- Where an encoder lead enters a moulded motor cover, this part closes the opening round it to IP65.
- Datum: the cover's front rim for depth, the motor's axis for height.
- Opening: 11 wide, from height 40.0 to 48.8, upper corners R1.5. Below it a slot 7 wide cuts through the cover's wall down to 37.8. Both narrow by 1° a side toward a ledge 8 deep.
- Lead: round, Ø6.4, at height 44.0, running straight through.
- On the lead: a crimped hexagonal ring, 7.6 across flats, which reaches 3.2 behind the rim and must not turn.
- Oil, coolant and about 85 °C. The part will be bonded into the cover.
- 30,000 a year.

The opening has two widths, so the rubber does too: a block 11 wide with a 7 mm tongue that fills the slot in the wall. The block's shoulders rest on the wall beside the slot. NBR resists oil and is moulded in one piece.

It is 8 long, up to the ledge. Its sides are straight while the opening narrows, so the inner end is squeezed by about 0.14 a side before any adhesive helps.

The lead's hole is Ø5.9 on a Ø6.4 jacket, a grip of 0.5. At the front the hole opens into a hexagon, 7.6 across flats and 3.2 deep, where the crimp ring sits and cannot turn. That leaves 4.8 mm of full grip on the jacket behind it. Hole and hexagon lie in line, so one straight core forms both.

The model, in FreeCAD:

```python
"""Encoder grommet."""

import math

import FreeCAD as App
import Part
from FreeCAD import Vector

FLANGE = 80
REAR_END_AT = 123
LID_WALL = 2.2
GASKET_T = 1
SQUEEZE = 0.2
LID_AT = REAR_END_AT + GASKET_T - SQUEEZE
HOOD_W = 14.6
HOOD_TOP = 50.6
HOOD_WALL = 1.8
CHANNEL_W = 7
GROMMET_L = 8
SIGNAL_D = 6.4
SIGNAL_Y = 44
SIGNAL_RING = (7.6, 4)  # crimped to a hexagon: across flats, and length
LEAD_GRIP = 0.5  # the grommet's hole is so much narrower than the lead
TOP = FLANGE / 2


def grommet_outline():
    """Its shoulders lie on the cover's wall, and its tongue shuts the slot between them."""
    x = HOOD_W / 2 - HOOD_WALL
    y = HOOD_TOP - HOOD_WALL
    t = CHANNEL_W / 2
    r = 1.5
    k = r * (1 - math.sqrt(0.5))
    sides = Part.makePolygon([
        Vector(-x, y - r, 0),
        Vector(-x, TOP, 0),
        Vector(-t, TOP, 0),
        Vector(-t, TOP - LID_WALL, 0),
        Vector(t, TOP - LID_WALL, 0),
        Vector(t, TOP, 0),
        Vector(x, TOP, 0),
        Vector(x, y - r, 0),
    ])
    right = Part.Arc(Vector(x, y - r, 0), Vector(x - k, y - k, 0), Vector(x - r, y, 0))
    top = Part.LineSegment(Vector(x - r, y, 0), Vector(-x + r, y, 0))
    left = Part.Arc(Vector(-x + r, y, 0), Vector(-x + k, y - k, 0), Vector(-x, y - r, 0))
    return Part.Face(Part.Wire(sides.Edges + [right.toShape(), top.toShape(), left.toShape()]))


grommet = grommet_outline().extrude(Vector(0, 0, GROMMET_L))
grommet = grommet.cut(Part.makeCylinder((SIGNAL_D - LEAD_GRIP) / 2, GROMMET_L, Vector(0, SIGNAL_Y, 0)))

# A nest that keeps the lead's crimp ring from turning
corner_r = SIGNAL_RING[0] / 2 / math.cos(math.pi / 6)
corners = [
    Vector(corner_r * math.cos(i * math.pi / 3), SIGNAL_Y + corner_r * math.sin(i * math.pi / 3), 0)
    for i in range(6)
]
nest = Part.Face(Part.makePolygon(corners + corners[:1]))
grommet = grommet.cut(nest.extrude(Vector(0, 0, REAR_END_AT + SIGNAL_RING[1] - LID_AT)))

result = grommet
Part.show(result)
```
